Design the part that takes torque from a petrol engine's crankshaft to an oil-bath plate clutch in a tool carrier. Datum is the crankshaft's free end.

- Shaft: 28.575 mm diameter, with a 6.35 mm square key that starts 2.9 mm in from the end and stands 3.15 mm proud.
- A gear on the same shaft begins 30.9 mm in from the end; the part seats against it.
- Clutch plates: 87.4 mm diameter, each with six round lugs of 12.8 mm on an 88 mm circle. They lie 8.5 to 27 mm beyond the shaft's end and must slide freely.
- The clutch's armature begins 29.6 mm beyond the end.
- Inside the plates, the clutch's hub, 60 mm across, comes within 7.1 mm of the end, and the head of its screw, 13 mm across, within 2.1 mm.
- Room: 150 mm diameter, but only 143 mm from 24 mm beyond the end onward, where a boss of the housing stands. In the last 2 mm before the gear, an idler's hub comes within 33 mm of the axis, and in the last 6 mm the head of the idler's screw comes within 56 mm.
- 100 N m at 3,600 rpm, engaged often.
- 150 a year.

The plates hammer on whatever drives them each time the clutch closes, so their seats must be hard. I turn the drum from 16MnCr5 and case harden the cup, but leave the hub soft for its tapped hole.

The cup is 110 mm across, with an 88 mm bore 26 mm deep. Six round-bottomed slots of 13 mm take the lugs with 0.2 mm of play and leave 4.5 mm of wall outside them. A 7 mm floor joins cup and hub.

The hub is 56 mm in diameter, which passes the idler with 5 mm to spare. Its bore is ground after hardening. At 100 N m the key carries 7 kN; it bears over about 25 mm of length, less 5 mm where the set screw's 8 mm hole cuts through both flanks of the keyway. That is 7,000 / (20 × 3.15) = 111 N/mm², which the soft hub still bears. An M8 set screw in the hub presses on the key and keeps the drum from creeping along the shaft.

The part in CadQuery (millimetres):

```python
"""Clutch drum. z runs along the shaft toward the engine; the crankshaft's free end lies at z = 190.1, and the gear begins at z = 221."""

import cadquery as cq

LEAD_IN = 0.5
KEY_WIDTH, KEY_HUB_DEPTH = 6.35, 3.4
CRANK_D = 28.575
DRUM_AT, DRUM_END, DRUM_BORE, DRUM_DEEP, DRUM_BACK, DRUM_SLOT, DRUM_SLOTS = 161, 221, 88, 26, 7, 13, 6
DRUM_D, HUB_D = 110, 56
DRUM_SCREW_AT = 206
SCREW_D, SCREW_DRILL, SCREW_LENGTH, SCREW_PITCH = 8, 6.8, 13, 1.25

base = cq.Workplane("XY", origin=(0, 0, DRUM_AT))

# Drum and hub, with their outer edges chamfered
hub = base.circle(HUB_D / 2).extrude(DRUM_END - DRUM_AT).faces(">Z").edges().chamfer(LEAD_IN)
drum = (
    base.circle(DRUM_D / 2)
    .extrude(DRUM_DEEP + DRUM_BACK)
    .edges("%CIRCLE")
    .chamfer(LEAD_IN)
    .union(hub)
)

# Drum bore and crankshaft bore
drum = (
    drum.cut(base.circle(DRUM_BORE / 2).extrude(DRUM_DEEP))
    .cut(base.circle(CRANK_D / 2).extrude(DRUM_END - DRUM_AT))
)
drum = drum.faces("<Z").edges(cq.selectors.RadiusNthSelector(0)).chamfer(LEAD_IN)
drum = drum.edges(cq.selectors.RadiusNthSelector(0)).chamfer(LEAD_IN)

# A thread of that length, drilled three pitches deeper; threads stand at the major diameter
screw = cq.Workplane("YZ", origin=(HUB_D / 2, 0, DRUM_SCREW_AT))
drum = (
    drum.cut(screw.circle(SCREW_D / 2).extrude(-SCREW_LENGTH))
    .cut(screw.circle(SCREW_DRILL / 2).extrude(-(SCREW_LENGTH + 3 * SCREW_PITCH)))
)

# Hub keyway
keyway = base.box(
    CRANK_D / 2 + KEY_HUB_DEPTH, KEY_WIDTH, DRUM_END - DRUM_AT, centered=(False, True, False)
)
drum = drum.cut(keyway)

# Flat-bottomed slots around the drum bore
slots = (
    base.polarArray(DRUM_BORE / 2, 0, 360, DRUM_SLOTS)
    .circle(DRUM_SLOT / 2)
    .extrude(DRUM_DEEP - 2)
)
result = drum.cut(slots)
```
